A small brushed motor in a model servo needs a pinion on its knurled 1.0 mm shaft, turning at up to 17,000 rpm and passing on at most 4 mN m. The pinion must drive an acetal wheel of 40 teeth, module 0.3, shift −0.45, face 0.8 mm, at 40:9 and 7.35 mm centres; with z 0 at the pinion's motor end, that wheel lies from z 0.35 to 1.15. Motor and pinion go in together through a 4.02 mm hole, a fixed roof lies at z 1.35, and the servo is built 50,000 times a year.

The pinion is held by its press fit alone. Between bore and tooth root there is only 1.07 − 0.475 = 0.6 mm, and plastic that thin would creep and let go of the shaft. Free-cutting brass C360 keeps its grip. The blank is turned and drilled in one chucking, then hobbed on its bore so that the teeth run true to the shaft.

Nine teeth of module 0.3 give the ratio. A profile shift of 0.45 thickens their roots and matches the wheel's −0.45, so the centres stay at 7.35 mm. The tips are 3.5 mm across and pass through the 4.02 mm hole.

The 1.2 mm length covers the whole wheel face and stays 0.15 mm under the roof. The bore is 0.95 mm for the 1.0 mm knurl, with a 0.08 mm lead-in at the motor end.

The model, in CadQuery:

```python
"""Motor pinion."""

import math
import cadquery as cq

PRESSURE_ANGLE, BACKLASH = 20, 0.06  # the teeth are thinned for it; the centres are not spread
MOTOR_PINION = (0.3, 9, 0.45, 1.75, 1.07)  # module, count, shift, tip, root; tip and root are radii
PINION_FACE = 1.2
PINION_BORE = 0.95
PINION_LEAD = 0.08


def polar(radius, angle):
    return radius * math.cos(angle), radius * math.sin(angle)


def teeth(gear):
    """Involute teeth with fully rounded roots: a tooth points along +x."""
    module, count, shift, tip, root = gear
    alpha, step = math.radians(PRESSURE_ANGLE), 2 * math.pi / count
    base = module * count / 2 * math.cos(alpha)

    def roll(radius):
        return math.sqrt(max(radius ** 2 - base ** 2, 0))

    def half(radius):  # half a tooth, as an angle; under the base circle the flank is radial
        at_base = (math.pi / 2 + 2 * shift * math.tan(alpha) - BACKLASH / 2 / module) / count + math.tan(alpha) - alpha
        return at_base - roll(radius) / base + math.atan(roll(radius) / base)

    centre, gap = root, step / 2 - half(base)
    for _ in range(30):  # the root's round touches the root circle and both flanks
        radial = centre * math.cos(gap) < base
        round_r = centre * math.sin(gap) if radial else base * (step / 2 - half(centre))
        centre = root + round_r
    foot = centre * math.cos(gap) if radial else math.hypot(base, roll(centre) - round_r)
    flank = [math.hypot(base, roll(foot) + (roll(tip) - roll(foot)) * (k / 6) ** 0.7) for k in range(7)]

    plan = cq.Workplane("XY").moveTo(*polar(foot, -half(foot)))
    for at in (k * step for k in range(count)):
        rising = [polar(r, at - half(r)) for r in flank]
        falling = [polar(r, at + half(r)) for r in reversed(flank)]
        if radial:
            plan = plan.lineTo(*rising[0])
        plan = (
            plan.spline(rising[1:], includeCurrent=True)
            .lineTo(*falling[0])
            .spline(falling[1:], includeCurrent=True)
        )
        if radial:
            plan = plan.lineTo(*polar(foot, at + half(foot)))
        plan = plan.threePointArc(polar(root, at + step / 2), polar(foot, at + step - half(foot)))
    return plan.close()


pinion = (
    teeth(MOTOR_PINION)
    .extrude(PINION_FACE)
    .faces(">Z")
    .workplane(origin=(0, 0, 0))
    .hole(PINION_BORE)
    .faces("<Z")
    .edges("%CIRCLE")
    .edges(cq.selectors.RadiusNthSelector(-1))
    .chamfer(PINION_LEAD)
)

result = pinion
```
